A farm drone's flight computer, 112 x 96 mm and centred 112 mm ahead of the frame's middle, stands on a flat lid and needs a hood against rain, sun and hosing; z = 0 is the lid's top, and y runs rearward from the frame's middle. The computer reaches z = 38, its leads drop through a hatch 130 mm wide that ends at y = 105, and in front of the lid an open sensor box with 2.5 mm walls, whose rim is also at z = 0, narrows from 170 mm wide at y = -190 to 140 mm at y = -305 and must be covered too. The lid offers pilot holes for 2.9 mm screws at (±90, -125) and (±90, 80), carrying handles stand beyond x = ±120 and the batteries begin at y = 142, and 4,000 are needed a year.

One hood can cover the computer, the hatch and the sensor box, so I run it from y = -304 to 125. It is 168 mm wide at the base and narrows to 138 mm at the front, so that its edge lands on the box's rim. Along the sides it overlaps the rim by 1.6 to 2.5 mm; a base 1 mm narrower on each side would leave only 0.6 to 1.5 mm, which play in the screw holes and moulding tolerances can use up. Only at the two front corners does its 22 mm rounding leave gaps of up to 5 mm, which need sealing.

ASA keeps its colour and toughness in sunlight without paint. The wall is 2.4 mm, and thickens to about 3.2 mm at the shoulders beside the crown. All sides lean inward as they rise, so the moulding leaves a plain two-part mould without slides, and it fills evenly from a sprue in its crown.

The crown is 79 mm high, well above the computer and its leads. It is level from y = -130 to 70 and up to 100 mm wide, so some water and dust stay on it while the drone stands; ahead of it the hood slopes down towards the front, and there they run off. Four flat tabs take the screws outside the wall. They reach x = ±96 and leave the handles free for gloved hands; with four screws out, the hood lifts straight off.

The part in FreeCAD (millimetres):

```python
"""Nose cover."""

import math

import FreeCAD as App
import Part
from FreeCAD import Vector


def both_sides(half):
    """An outline from its +x half."""
    return [*half, *[(-c[0], *c[1:]) for c in reversed(half) if c[0]]]


SIDES = (1, -1)
CLEAR = {3: 3.4, 4: 4.5, 5: 5.5, 6: 6.6, 8: 8.2}  # clearance holes by thread
NOSE_ROWS = [  # height, half width, half width in front, front, rear; the lowest lands on the sensor box's rim
    (0, 84, 69, -304, 125), (28, 81, 64, -291, 121), (52, 75, 57, -250, 111), (70, 65, 48, -188, 94), (79, 50, 36, -130, 70)]
NOSE_WALL, NOSE_TABS = 2.4, [(s * 90, y) for s in SIDES for y in (-125, 80)]


def outline(corners, z):
    """A closed wire of (x, y, corner radius)."""
    points = [Vector(x, y, z) for x, y, radius in corners]
    bends = []
    for i, (x, y, radius) in enumerate(corners):
        corner = points[i]
        back = (points[i - 1] - corner).normalize()
        ahead = (points[(i + 1) % len(points)] - corner).normalize()
        half_angle = back.getAngle(ahead) / 2
        reach = radius / math.tan(half_angle)
        middle = corner + (back + ahead).normalize() * (radius / math.sin(half_angle) - radius)
        bends.append((corner + back * reach, middle, corner + ahead * reach))
    edges = []
    for i, (start, middle, end) in enumerate(bends):
        edges.append(Part.LineSegment(bends[i - 1][2], start).toShape())
        edges.append(Part.Arc(start, middle, end).toShape())
    return Part.Wire(edges)


def nose_sections(inset):
    top = NOSE_ROWS[-1][0]
    return [outline(both_sides([(tip - inset, y0 + inset, 22 - inset), (half - inset, y0 + 105, 200), (half - inset, y1 - inset, 26 - inset)]), z * (top - inset) / top)
            for z, half, tip, y0, y1 in NOSE_ROWS]


def nose_loft(inset):
    return Part.makeLoft(nose_sections(inset), True, False, False, 8)


tabs = []
for x, y in NOSE_TABS:
    tab = Part.makeBox(22, 14, NOSE_WALL, Vector(x - math.copysign(5, x) - 11, y - 7, 0))
    tab = tab.makeFillet(6, [e for e in tab.Edges if e.BoundBox.ZLength > 1])
    tabs.append(tab.cut(Part.makeCylinder(CLEAR[3] / 2, NOSE_WALL, Vector(x, y, 0))))

# The tabs and the rim are trimmed off a common base, so that their underside is one face
base = Part.makeBox(240, 500, 10, Vector(-120, -340, -10))
cover = nose_loft(0).multiFuse(tabs + [base]).cut(base)
cover = cover.cut(nose_loft(NOSE_WALL))

result = cover
Part.show(result)
```
